Inside a small rotary wrist, air pushes a piston to and fro and the piston turns the output gear by 90°. Please design the piston.

The bore is 16 mm and 60 mm long. Flat stops close it, 62.3 mm apart and centred on it. The gear has 18 teeth of module 1 and a 14 mm face, and its axis crosses at the bore's middle, 14 mm from the bore's axis. There the bore is open to the gear's chamber over 9.8 mm to each side of the middle. When the piston rests against one of the stops, a gear tooth must point straight at the bore's axis. Air at 0.4 to 0.6 MPa, possibly damp and without oil, acts on one end at a time. Seals are catalogue U-rings, 16 × 10 × 2.55 mm. The piston's own travel must set the 90°.

It moves twice per shot, in three shifts. Quantity: 800 a year.

Turning the gear by 90° takes π/2 × 9 mm = 14.14 mm of travel. With the stops 62.3 mm apart, the piston must therefore be 48.16 mm long, and it needs no other end stop.

It is turned from 303 stainless, which cuts freely and doesn't rust in damp air. The body is 15.94 mm, 0.06 under the bore. The teeth are then milled along one side.

Two 3 mm seal grooves lie 20.5 mm from the middle. At the end of travel the inner edge of a groove is 11.9 mm from the bore's middle, so the seal never reaches the opening at 9.8. The outer edge of the other is at 29.1, still inside the bore.

The tooth tips lie 6 mm from the axis and the pitch line 5 mm, which meets the gear's 9 mm radius. Eight gaps cover the travel. They stand a quarter pitch off the piston's middle, so that one of them takes the tooth that points at the bore when the piston's -z end is on its stop. Put in end for end, the piston would set the gear 10° off. At 0.6 MPa the teeth carry 121 N on at least 10.5 mm of width, about 27 MPa at the root.

The part in build123d (millimetres):

```python
"""Rack piston. Along z, with its teeth toward -x and a lip seal near each end."""

import math
from build123d import *

X = Vector(1, 0, 0)
Y = Vector(0, 1, 0)
CUT = Mode.SUBTRACT
LEAD = 0.5
WRIST_HALF = 30
WRIST = 90
WRIST_MODULE = 1
WRIST_TEETH = 18
RACK_D = 16
RACK_X = 14
RACK_SEAL = 20.5
GROOVE_W = 3
GROOVE_DEEP = 3
RACK_TRAVEL = math.radians(WRIST) * WRIST_MODULE * WRIST_TEETH / 2
SEAL_DEEP = 1.15
RACK_L = 2 * (WRIST_HALF + SEAL_DEEP) - RACK_TRAVEL


def block(x0, x1, y0, y1, z0, z1, mode=Mode.ADD):
    with Locations(((x0 + x1) / 2, (y0 + y1) / 2, (z0 + z1) / 2)):
        Box(abs(x1 - x0), abs(y1 - y0), abs(z1 - z0), mode=mode)


def outline(plane, points, radius=0):
    """A polygon with rounded corners; a third number of a point is its own radius."""
    with BuildSketch(plane) as sketch:
        with BuildLine():
            Polyline(*[p[:2] for p in points], close=True)
        make_face()
        for p in points:
            if r := p[2] if len(p) > 2 else radius:
                fillet(sketch.vertices().sort_by_distance((*p[:2], 0))[0], r)
    return sketch.sketch


def lathe(points):
    """Revolves a half section (radius, z) about z."""
    revolve(outline(Plane.XZ, points), Axis.Z)


def steps(z, *lengths, bore=0):
    """The half section of a stepped shaft from z upward: (diameter, length, chamfer below, chamfer above)."""
    points = [(bore / 2, z)]
    for d, length, below, above in ((*s, 0, 0)[:4] for s in lengths):
        points += [(d / 2 - below, z), (d / 2, z + below), (d / 2, z + length - above), (d / 2 - above, z + length)]
        z += length
    return list(dict.fromkeys([*points, (bore / 2, z)]))


XZ = Plane((0, 0, 0), x_dir=X, z_dir=-Y)  # sketch in x and z, extruded toward -y
BACKLASH = 0.06
RACK_TEETH_HALF = RACK_SEAL - 4
RACK_PITCH_X = WRIST_MODULE * WRIST_TEETH / 2 - RACK_X  # the pitch line, from the rack's axis
RACK_GAPS = [math.pi * WRIST_MODULE * (k + 0.25) for k in range(-4, 4)]

m, d, groove, end = WRIST_MODULE, RACK_D - 0.06, GROOVE_W, RACK_L / 2 - RACK_SEAL - GROOVE_W / 2
slope, half = math.tan(math.radians(20)), math.pi * WRIST_MODULE / 4 + BACKLASH / 2
with BuildPart() as part:
    lathe(steps(-RACK_L / 2, (d, end, LEAD), (RACK_D - 2 * GROOVE_DEEP, groove), (d, 2 * RACK_SEAL - groove), (RACK_D - 2 * GROOVE_DEEP, groove), (d, end, 0, LEAD)))
    block(RACK_PITCH_X - m, -RACK_D, -RACK_D, RACK_D, -RACK_TEETH_HALF, RACK_TEETH_HALF, CUT)
    for z in RACK_GAPS:
        gap = [(RACK_PITCH_X + 1.25 * m, half - 1.25 * m * slope), (RACK_PITCH_X - 1.1 * m, half + 1.1 * m * slope)]
        extrude(outline(XZ, [(x, z + w) for x, w in gap] + [(x, z - w) for x, w in reversed(gap)]), RACK_D, both=True, mode=CUT)

result = part.part
```
